This is the lower shell of a toy robot's turret, which turns endlessly on a hub and carries the drives. From the turning axis and the shell's underside, the hub has a 58 mm hole in a 2 mm plate whose top is 5.3 mm down, and a ring gear that leaves radius 36.3 free. Four rollers, 6.6 mm across and 3.2 wide on 1.8 x 6.2 mm axles, run on that plate under 36 N in all; a ring under the plate keeps the turret from lifting. A gearbox that hangs through the floor back to x = -20.8 is screwed on at (-10.5, ±29.8) and (-17, ±22.4), and its two yokes sweep the floor at x = ±4.5, y = ±22.1, and the cranks that drive them reach x = 6.1. The ring gear's pinion stands at (5.7, -32.3), and the roof joins 17.2 mm up. The shell also seats a battery box, 33.2 mm square about x = 23.2, whose mouth opens through the wall at y = 40.4, a main board on edge at x = 41.2, and the launcher's socket at (-16, 29.4). The shell is put together upside down, and 100,000 are needed a year.

One ABS moulding does all this as a bowl with 1.6 mm walls, drawn downward, with ribs and posts for the drives standing on its floor. The inside corner at the floor is eased by 0.7 mm.

A hollow spigot, 57.6 mm across at its root, centres the turret in the 58 mm hole. It ends 0.2 mm below the plate, so the ring screwed under it traps the hub with play. The rollers lie at radius 32.4, between spigot and ring gear; their axles end at 35.5, clear of the teeth. Their seats open downward, so in assembly the rollers simply drop in. Each carries about 9 N if they share evenly.

The floor has a window from x = -21.2 to 6.5 and 45.6 mm long, which leaves the yokes 0.7 mm at each end. The gearbox's screws get bosses that reach below the floor for thread length, and a sleeve guides the pinion's shaft.

CAD program (CadQuery, mm):

```python
"""Turret bottom. A bowl with the spigot that turns in the hub, and seats for the rollers, the gearbox, the yaw drive, the cells and the board.
The turning axis is x = y = 0, and the shell's underside lies at z = 121.3."""

import math
import cadquery as cq

WALL, DRAFT, FINE = 1.6, 1.0, 0.6  # wall; draft on walls; draft on ribs and in bores
COVE = 0.7  # eases the inside corner between a housing's wall and its floor
PLAY = 0.2
CEMENT = 0.05
PILOT = 1.7
BOSS = 4.8
BIG_PILOT = 2.05
MODULE = 0.6
PINION_TEETH, WHEEL_TEETH = 10, 30
MESH = MODULE * (PINION_TEETH + WHEEL_TEETH) / 2
RING_MODULE, RING_TEETH, WORM_WHEEL_TEETH = 0.8, 92, 24
WORM_R = 3.2
CAN_D = 20
CAN_FLATS = 15
CAN_LENGTH = 25
HUB_R = 43
HUB_ROOF = 114
PLATE = 2
BEARING_R = 29
ROLLER_R, ROLLER_D, ROLLER_WIDE, ROLLER_AXLE, ROLLER_LENGTH, ROLLERS = 32.4, 6.6, 3.2, 1.8, 6.2, (50, 150, 207, 302)  # the turret runs on them
RETAINER_SCREWS = [(25.2, a) for a in (18, 162, 198, 342)]
LID_X = -4.8
CASE_FEET = [(x, s * y) for x, y in ((-10.5, 29.8), (-17, 22.4)) for s in (-1, 1)]
LID_WING = 28
FLOOR = 121.3
SEAM = 138.5
SIDE = 50
DECK = FLOOR + WALL
SHELL_SCREWS = [(-2, 35), (26, -25), (-35, -9)]
MOUNT_PEGS = [(-16, 29.4, 16), (-38, 17.4, 4)]  # x, y, diameter
HEADER_PITCH = 2.54
HEADER_SOCKET = 8.5
GUN_PLUG_Z = 150
YAW_ANGLE, YAW_Z, YAW_FACE = -80, 141.2, -2.6
BAY = (23.2, 139.6)
BAY_HALF = 16.6
BAY_MOUTH = 40.4
BAY_END = -14.3
BOARD_X, BOARD_Y, BOARD_Z, BOARD_T = 41.2, (-13, 29), (129, 160.5), 1.2
NOSE_Z = 147.5
NOSE_HALF = 11
NOSE_Y = (-59, -43.2)
BLADE_X = -MESH


def polar(r, angle, u=0.0, v=0.0):
    return u + r * math.cos(math.radians(angle)), v + r * math.sin(math.radians(angle))


def slope(angle):
    return math.tan(math.radians(angle))


def poly(*points):
    """A sketch through corners (u, v) or (u, v, radius). Like every sketch here it can be drawn inset."""
    if sum(a[0] * b[1] - b[0] * a[1] for a, b in zip(points, points[1:] + points[:1])) < 0:
        points = points[::-1]

    def draw(inset=0.0):
        corners = []
        for k, p in enumerate(points):
            before, here, after = (cq.Vector(*q[:2]) for q in (points[k - 1], p, points[(k + 1) % len(points)]))
            a, b = (here - before).normalized(), (after - here).normalized()
            turn = math.atan2(a.cross(b).z, a.dot(b))
            here = here + cq.Vector(-a.y - b.y, a.x + b.x) * (inset / (1 + a.dot(b)))
            if len(p) < 3 or not p[2]:
                corners.append([here])
                continue
            r = max(p[2] - math.copysign(1, turn) * inset, 0.2)
            run, rise = r * math.tan(abs(turn) / 2), r / math.cos(turn / 2) - r
            corners.append([here - a * run, here + (b - a).normalized() * rise, here + b * run])
        edges = []
        for this, following in zip(corners, corners[1:] + corners[:1]):
            if len(this) > 1:
                edges.append(cq.Edge.makeThreePointArc(*this))
            if (following[0] - this[-1]).Length > 1e-5:
                edges.append(cq.Edge.makeLine(this[-1], following[0]))
        return cq.Wire.assembleEdges(edges)

    return draw


def rect(u0, u1, v0, v1, r=0):
    return poly((u0, v0, r), (u1, v0, r), (u1, v1, r), (u0, v1, r))


def disc(u, v, d):
    def draw(inset=0.0):
        circle = cq.Wire.makeCircle(d / 2 - inset, cq.Vector(0, 0, 0), cq.Vector(0, 0, 1))
        return circle.moved(cq.Location((u, v, 0), (0, 0, 1), math.degrees(math.atan2(0.6, 0.8))))

    return draw


def stack(sketch, *levels):
    """A ruled loft of one sketch through (height, inset) levels: walls with chamfers."""
    return cq.Solid.makeLoft([sketch(inset).moved(cq.Location((0, 0, height))) for height, inset in levels], True)


def pad(sketch, start, end, draft=DRAFT, inset=0.0, edge=0.0):
    """An upright extrusion that is full size at start and tapers toward end, where edge is its chamfer."""
    taper = inset + abs(end - start) * slope(draft)
    if edge:
        return stack(sketch, (start, inset), (end - math.copysign(edge, end - start), taper), (end, taper + edge))
    return stack(sketch, (start, inset), (end, taper))


def peg(place, d, start, end, draft=FINE):
    return pad(disc(*place, d), start, end, draft)


def pilot(place, d, mouth, end):
    """A drafted hole for a thread-forming screw."""
    return peg(place, d + 0.06, mouth, end, 0.52)


def facets(faces, inset=0.0):
    """A convex body behind faces (point, normal)."""
    body = cq.Workplane("XY").box(600, 600, 600)
    for point, normal in faces:
        way = cq.Vector(*normal).normalized()
        face = cq.Plane(origin=(cq.Vector(*point) - way * inset).toTuple(), normal=way.toTuple())
        body = body.cut(cq.Workplane(face).rect(2000, 2000).extrude(1000))
    return body.val()


def group(*features):
    return cq.Workplane("XY").newObject(features)


def turned(feature, angle):
    return feature.moved(cq.Location((0, 0, 0), (0, 0, 1), angle))


def pattern(feature, angles):
    return group(*[turned(feature, a) for a in angles])


ROLLER_Z = HUB_ROOF + PLATE + ROLLER_D / 2
YAW_GEAR = polar(RING_MODULE * (RING_TEETH - PINION_TEETH) / 2, YAW_ANGLE)
YAW_Y = YAW_GEAR[1] + MODULE * WORM_WHEEL_TEETH / 2 + WORM_R
YAW_FOOT, YAW_SHOULDER = HUB_ROOF + PLATE + 0.7, YAW_Z - 1.5
FLANKS = poly((-33, -26.5), (33, -26.5), (SIDE, -15), (SIDE, 23), (36, 23.1), (-33, 27), (-SIDE, 21), (-SIDE, -15))
PROW = poly((-31, -26), (BLADE_X - NOSE_HALF - 0.4, NOSE_Y[1] + 0.05), (NOSE_HALF + 0.2, NOSE_Y[1] + 0.05), (21, -33), (21, -26))  # runs the elevator's housing into the round wall
BAY_CORNER = poly((4.6, 10), (SIDE, 10), (SIDE, 23), (43.4, BAY_MOUTH + WALL), (4.6, BAY_MOUTH + WALL))


def bay_opening():
    x, z = BAY
    return (
        cq.Workplane("XZ", origin=(0, 36, 0))
        .polyline([
            (x - BAY_HALF - 0.1, z - BAY_HALF - 0.1),
            (x + BAY_HALF + 0.1, z - BAY_HALF - 0.1),
            (x + BAY_HALF + 0.3, SEAM),
            (x + BAY_HALF + 0.1, z + BAY_HALF + 0.2),
            (x - BAY_HALF - 0.1, z + BAY_HALF + 0.2),
            (x - BAY_HALF - 0.3, SEAM),
        ])
        .close()
        .extrude(-10)
    )


def flank_grooves(start, end):
    """Four upright grooves down the left flank, six down the right."""
    places = [(1, y) for y in (-9, -3.4, 11.6, 17.2)] + [(-1, -10 + 5.2 * k) for k in range(6)]
    return group(*[pad(rect(s * (SIDE - 0.55), s * (SIDE + 1), y - 0.4, y + 0.4), start, end, -0.7) for s, y in places])


def yaw_motor_room():
    """Room for a 130 motor: round, with two flats."""
    r, h = CAN_D / 2 + 0.03, CAN_FLATS / 2 + 0.03
    w = math.sqrt(r * r - h * h)
    return (
        cq.Workplane("YZ", origin=(YAW_FACE, YAW_Y, YAW_Z))
        .moveTo(h, -w)
        .lineTo(h, w)
        .threePointArc((0, r), (-h, w))
        .lineTo(-h, -w)
        .threePointArc((0, -r), (h, -w))
        .close()
        .extrude(-CAN_LENGTH)
    )


def turret_bowl(inset):
    top, floor = SEAM + bool(inset), ((0, 0, FLOOR), (0, 0, -1))
    under_flanks = facets([floor] + [((s * 34, 0, FLOOR), (s * 0.6, 0, -1)) for s in (1, -1)], inset)
    under_corner = facets([floor, ((41.6, 0, FLOOR), (1, 0, -0.87)), ((0, 18, FLOOR), (0, -1, -0.3))], inset)
    under_prow = facets([floor, ((0, NOSE_Y[1], NOSE_Z - NOSE_HALF), (0, -1, -0.7))], inset)
    drum = pad(disc(0, 0, 2 * HUB_R), top, FLOOR + inset, inset=inset, edge=COVE * bool(inset))
    return drum.fuse(*[
        pad(outline, top, FLOOR - 1, inset=inset).intersect(under)
        for outline, under in ((FLANKS, under_flanks), (BAY_CORNER, under_corner), (PROW, under_prow))
    ])


spigot_end = HUB_ROOF - 0.2
window = [(6.5, -22.8), (6.5, 22.8), (-12, 22.8), (-21.2, 16.4), (-21.2, -16.4), (-12, -22.8)]

shell = (
    cq.Workplane(obj=turret_bowl(0))
    .cut(group(turret_bowl(WALL)))
    .cut(flank_grooves(SEAM + 1, 128))
    .cut(bay_opening())
    .union(group(peg((0, 0), 2 * BEARING_R - 0.36, FLOOR + 0.5, spigot_end, 0.85)))
    .cut(group(peg((0, 0), 2 * BEARING_R - 3.5, spigot_end - 0.1, FLOOR, DRAFT)))
)

shell = shell.union(group(
    *[peg(polar(*s), BOSS, FLOOR + 0.5, spigot_end) for s in RETAINER_SCREWS],
    *[
        turned(
            pad(rect(min(BEARING_R - 1, math.hypot(x, y) - 2.4), math.hypot(x, y) + 2.4, -2.4, 2.4, 0.8), FLOOR + 0.5, FLOOR - 4.6),
            math.degrees(math.atan2(y, x)),
        )
        for x, y in CASE_FEET
    ],
))
shell = shell.union(pattern(pad(rect(BEARING_R - 1, ROLLER_R + ROLLER_LENGTH / 2, -2.6, 2.6, 0.6), FLOOR + 0.5, ROLLER_Z - 1.6), ROLLERS))
shell = shell.union(group(
    peg(YAW_GEAR, 14, FLOOR + 0.5, spigot_end).intersect(peg((0, 0), 2 * BEARING_R - 1.3, FLOOR + 0.5, spigot_end))
))
shell = shell.union(group(
    peg(YAW_GEAR, 14.2, DECK - 0.5, YAW_SHOULDER - 0.1, DRAFT),
    *[peg(s, 5.8, DECK - 0.5, SEAM) for s in SHELL_SCREWS],
))
shell = shell.union(group(
    pad(rect(-25.6, -23.8, -31.4, -12.4), DECK - 0.5, SEAM - 0.1, FINE),
    pad(rect(LID_X + 0.05, LID_X + 1.85, -31.4, -23.4), DECK - 0.5, SEAM - 0.1, FINE),
))
shell = shell.union(group(pad(rect(LID_X + 0.05, LID_X + 1.45, 23.4, LID_WING), DECK - 0.5, DECK + 3, FINE, edge=0.3)))
shell = shell.union(group(pad(rect(14, 32, BAY_END - 3.1, BAY_END - 1.5), DECK - 0.5, DECK + 4, FINE)))

(x, y, _), ledge = MOUNT_PEGS[0], GUN_PLUG_Z - HEADER_SOCKET - 0.1  # a cradle for the launcher's socket
shell = shell.union(group(*[
    pad(rect(x - 2.7, x + 2.7, y + s * 1.8, y + s * 4.4), DECK - 0.5, ledge + 3.6, FINE) for s in (1, -1)
])).cut(
    cq.Workplane("XY", origin=(x, y, ledge))
    .box(6, 2 * HEADER_PITCH + CEMENT, GUN_PLUG_Z - ledge, centered=(True, True, False))
)

# A slotted post for each of the main board's two lower corners.
clip_room = turret_bowl(0.5)
shell = shell.union(group(*[
    pad(rect(BOARD_X - 1.25, BOARD_X + BOARD_T + 1.5, y - 1.5, y + 1.5), FLOOR, BOARD_Z[0] + 1.5, FINE).intersect(clip_room)
    for y in BOARD_Y
])).cut(
    cq.Workplane("XY", origin=(BOARD_X - 0.05, BOARD_Y[0] - 0.1, BOARD_Z[0] - 0.05))
    .box(BOARD_T + 0.1, BOARD_Y[1] - BOARD_Y[0] + 0.2, BOARD_Z[1] - BOARD_Z[0] + 0.1, centered=False)
)

shell = (
    shell
    .cut(cq.Workplane("XY", origin=(0, 0, FLOOR - 0.01)).polyline(window).close().extrude(WALL + 1.01))
    .cut(group(peg(YAW_GEAR, 11, YAW_SHOULDER, YAW_FOOT - 0.3, 0.8)))
    .cut(yaw_motor_room())
)
shell = shell.cut(group(
    *[pilot(polar(*s), PILOT, spigot_end, spigot_end + 6) for s in RETAINER_SCREWS],
    *[pilot(f, PILOT, DECK, DECK - 5.2) for f in CASE_FEET],
    *[pilot(s, BIG_PILOT, SEAM, SEAM - 8) for s in SHELL_SCREWS],
))

half, axle = (ROLLER_WIDE + PLAY) / 2, ROLLER_AXLE / 2 + 0.05
axle_slot = (
    cq.Workplane("YZ", origin=(ROLLER_R - (ROLLER_LENGTH + PLAY) / 2, 0, ROLLER_Z))
    .polyline([
        (axle + 0.4, -1.7),
        (axle, -1),
        (axle, ROLLER_AXLE / 2),
        (-axle, ROLLER_AXLE / 2),
        (-axle, -1),
        (-axle - 0.4, -1.7),
    ])
    .close()
    .extrude((ROLLER_LENGTH + PLAY) / 2 + 4)
    .edges("|X and >Z")
    .fillet(axle - 0.05)
)
shell = shell.cut(pattern(pad(rect(ROLLER_R - half, ROLLER_R + half, -3.4, 3.4), DECK + 0.1, ROLLER_Z - 2, -FINE), ROLLERS))
shell = shell.cut(pattern(axle_slot.val(), ROLLERS))

result = shell
```
